- The bladed rotor of a turbomolecular pump: 30,000 rpm, clockwise seen from above, up to 120 °C, at least 1,300 L/s of nitrogen. 400 a year.
- Datum: top of the hub z = 0, on the axis. Room above ends at z = 9.
- Steel shaft head from below: 68 mm across, top face z = −32, with a 36 H6 recess 8 mm deep and eight M5 threads on 54 mm.
- A fixed 72 mm column stands on the axis up to z = −94.
- Fixed wall round the blades: 246 mm bore.
- Seven stator rows reach in. Undersides: z = −41.1, −62.3, −83.5, −97.1, −110.7, −124.3, −137.9. Heights: 12, 8, 8, then 5.4 mm. Bores: 130.4 mm for three, 146.4 mm for four.
- It must be balanced on its shaft at speed, and be removable.

At 244 mm the tips run at 383 m/s and keep 1 mm from the wall when cold. Joints between discs would loosen at that speed, so all eight rows are milled from one forging of 2618, an alloy that holds its strength at 120 °C.

- The 22 first blades are 26 mm high at the root, 18 mm at the tip, and stand about 40° to their plane at the tip, to catch gas. The last rows lie at about 23° there, to compress it.
- First blades taper from 4 to 1.9 mm round the circle, which is 3.6 to 1.2 mm square to their faces: about 95 MPa mean pull at the root, against 160 MPa for a parallel blade.
- A 76 mm hollow clears the column by 2 mm. The 32 mm web above it has no centre hole.
- The spigot is 36.03 mm. Inside steel, it tightens as it warms.
- Two screw holes are also tapped M6 × 0.75 for a puller.
- Two rings of twelve M4 holes, 100 mm apart, take trim screws.

CAD program (CadQuery, mm):

```python
"""Rotor."""

import math
import cadquery as cq


def polar(r, *angles):
    return [(r * math.cos(math.radians(a)), r * math.sin(math.radians(a))) for a in angles]


def circle(r, count, start=0):
    return polar(r, *(start + 360 * k / count for k in range(count)))


def side(angle, r, z=0):
    """A face that looks outward at this angle and radius; its y is up."""
    return cq.Plane((*polar(r, angle)[0], z), (*polar(1, angle + 90)[0], 0), (*polar(1, angle)[0], 0))


EDGE = 0.5
BREAK = 0.3  # the chamfer on the other cut edges that a hand meets
TIP_R, HUB_R, HUB_PROUD, TIP_DROP, BLADE_START = 122, 56, 2, 8, 1
WAIST_R, BELL_R, BELL_FILLET, WEB_T = 64, 38, 3, 32
PILOT_R, PILOT_H = 18, 7  # the rotor's spigot lies inside the shaft's steel head, so that speed and heat tighten it
PILOT_FIT_R, PILOT_END = PILOT_R + 0.015, -WEB_T - PILOT_H
GAP, BLADE_T = 1.1, 2.6  # between the rows; a blade's thickness round the circle
BLADE_LAND = 0.5  # a flat-lying blade ends in an upright land at both edges


class Row:
    def __init__(self, high, blades, root_r, slot=2, thick=(BLADE_T, BLADE_T), waist=WAIST_R, land=BLADE_LAND):
        self.high, self.blades, self.root_r, self.slot = high, blades, root_r, slot
        self.thick, self.waist, self.land = thick, waist, land


ROTOR_ROWS = [Row(26, 22, HUB_R, thick=(4, 1.8), land=0),
              Row(11, 30, 66), Row(11, 36, 74), Row(6, 40, 84), *4 * [Row(6, 44, 92)]]
UPPER_STATOR, MIDDLE_STATOR, SHEET_STATOR = Row(12, 26, 68, 3.2), Row(8, 32, 74, 3.2), Row(5.4, 40, 92, 1, waist=72)
STATOR_ROWS = [UPPER_STATOR, *2 * [MIDDLE_STATOR], *4 * [SHEET_STATOR]]
ROW_TOPS = [-HUB_PROUD - sum(r.high + s.high + 2 * GAP for r, s in zip(ROTOR_ROWS[:k], STATOR_ROWS)) for k in range(len(ROTOR_ROWS))]
ROTOR_END = ROW_TOPS[-1] - ROTOR_ROWS[-1].high
ROTOR_OUT = [(TIP_R, ROTOR_END), (TIP_R, -HUB_PROUD - TIP_DROP), (HUB_R, -HUB_PROUD), (HUB_R, -EDGE), (HUB_R - EDGE, 0)]
ROTOR_IN = [(BELL_R, ROTOR_END), (BELL_R, -WEB_T), (PILOT_FIT_R, -WEB_T), (PILOT_FIT_R, PILOT_END + 1),
            (PILOT_R - 0.1, PILOT_END + 1), (PILOT_R - 0.1, PILOT_END), (0, PILOT_END), (0, 0)]
ROTOR_GROOVES = [(s.waist, z, z + s.high + 2 * GAP) for z, s in zip(ROW_TOPS[1:], STATOR_ROWS)]  # r, z0, z1
HUB_SPOTS, HUB_HEAD = circle(27, 8), (9.5, 6)
PULLER_SPOTS, PULLER_D, PULLER_PITCH = HUB_SPOTS[::4], 6, 0.75
TRIM_HOLES = 12
BORE_R = TIP_R + 1


def turn(section):
    """Revolves a closed section of (r, z)."""
    return cq.Workplane("XZ").polyline(section).close().revolve(360, (0, 0, 0), (0, 1, 0))


def drill(body, face, spots, d, depth, pitch=0, head=None, edge=0):  # tapped if it has a pitch; head: a counterbore; edge: a chamfer at the mouth
    holes = cq.Workplane(face).pushPoints(spots)
    body = body.cut(holes.circle(d / 2).extrude(-depth))
    if pitch:
        body = body.cut(holes.circle(core(d, pitch) / 2).extrude(-depth - 3 * pitch))
    if head:
        body = body.cut(holes.circle(head[0] / 2).extrude(-head[1]))
    if edge:
        r = (head[0] if head else d) / 2
        cone = cq.Solid.makeCone(r, r + edge, edge, cq.Vector(0, 0, -edge))
        body = body.cut(holes.eachpoint(lambda loc: cone.moved(loc), True))
    return body


def core(d, pitch):
    """The stock drill for a tap."""
    step = 0.05 if d - pitch < 13 else 0.25
    return round((d - pitch) / step) * step


def blade_reach(row, r):
    """How far a blade leans to each side of its middle at this radius."""
    return r * math.tan(math.pi / row.blades) - (row.slot + BLADE_T) / 2


def blade(row, lean):
    """One twisted blade along +x, standing on z = 0; it rises toward +y if lean is 1, and falls if it is -1."""
    sections = []
    for r, thick in zip((row.root_r - 1.5, BORE_R + 1), row.thick):
        reach, half = blade_reach(row, r), thick / 2
        foot = [*([(reach + half, row.land)] if row.land else []), (reach + half, 0), (reach - half, 0)]
        points = [*((-lean * y, z) for y, z in foot), *((lean * y, row.high - z) for y, z in foot)]
        sections.append(cq.Wire.makePolygon([cq.Vector(r, y, z) for y, z in points], close=True))
    return cq.Workplane(obj=cq.Solid.makeLoft(sections, True))


# The blades, cut to the rotor's outline
blank, blades = turn([*ROTOR_OUT, (0, 0), (0, ROTOR_END)]), []
for row, z in zip(ROTOR_ROWS, ROW_TOPS):
    one = blade(row, -1).translate((0, 0, z - row.high)).intersect(blank).solids().val()
    blades += [one.moved(cq.Location(cq.Vector(0, 0, 0), cq.Vector(0, 0, 1), BLADE_START + 360 * k / row.blades))
               for k in range(row.blades)]

# The hub, stepped from row to waist to row
steps = [ROTOR_OUT[-1], ROTOR_OUT[-2]]
for above, (r, z0, z1), below in zip(ROTOR_ROWS, ROTOR_GROOVES, ROTOR_ROWS[1:]):
    steps += [(above.root_r, z1), (r, z1), (r, z0), (below.root_r, z0)]
steps.append((ROTOR_ROWS[-1].root_r, ROTOR_END))

rotor = (
    turn([*steps, *ROTOR_IN])
    .edges("%CIRCLE")
    .filter(lambda e: abs(e.radius() - BELL_R) < 0.01 and abs(e.Center().z + WEB_T) < 0.01)
    .fillet(BELL_FILLET)
)

# The screw holes and puller taps in the hub
screw_spots = [spot for spot in HUB_SPOTS if spot not in PULLER_SPOTS]
rotor = drill(rotor, "XY", screw_spots, 5.5, WEB_T, head=HUB_HEAD, edge=BREAK)
rotor = drill(rotor, "XY", PULLER_SPOTS, PULLER_D, 18, PULLER_PITCH, HUB_HEAD, BREAK)
rotor = drill(rotor, "XY", PULLER_SPOTS, PULLER_D - PULLER_PITCH, WEB_T)

# The trim taps in the first and last waists
for r, z0, z1 in (ROTOR_GROOVES[0], ROTOR_GROOVES[-1]):
    for k in range(TRIM_HOLES):
        rotor = drill(rotor, side(360 * k / TRIM_HOLES, r, (z0 + z1) / 2), [(0, 0)], 4, 7, 0.7)

rotor = rotor.union(cq.Workplane("XY").newObject(blades))

result = rotor
```
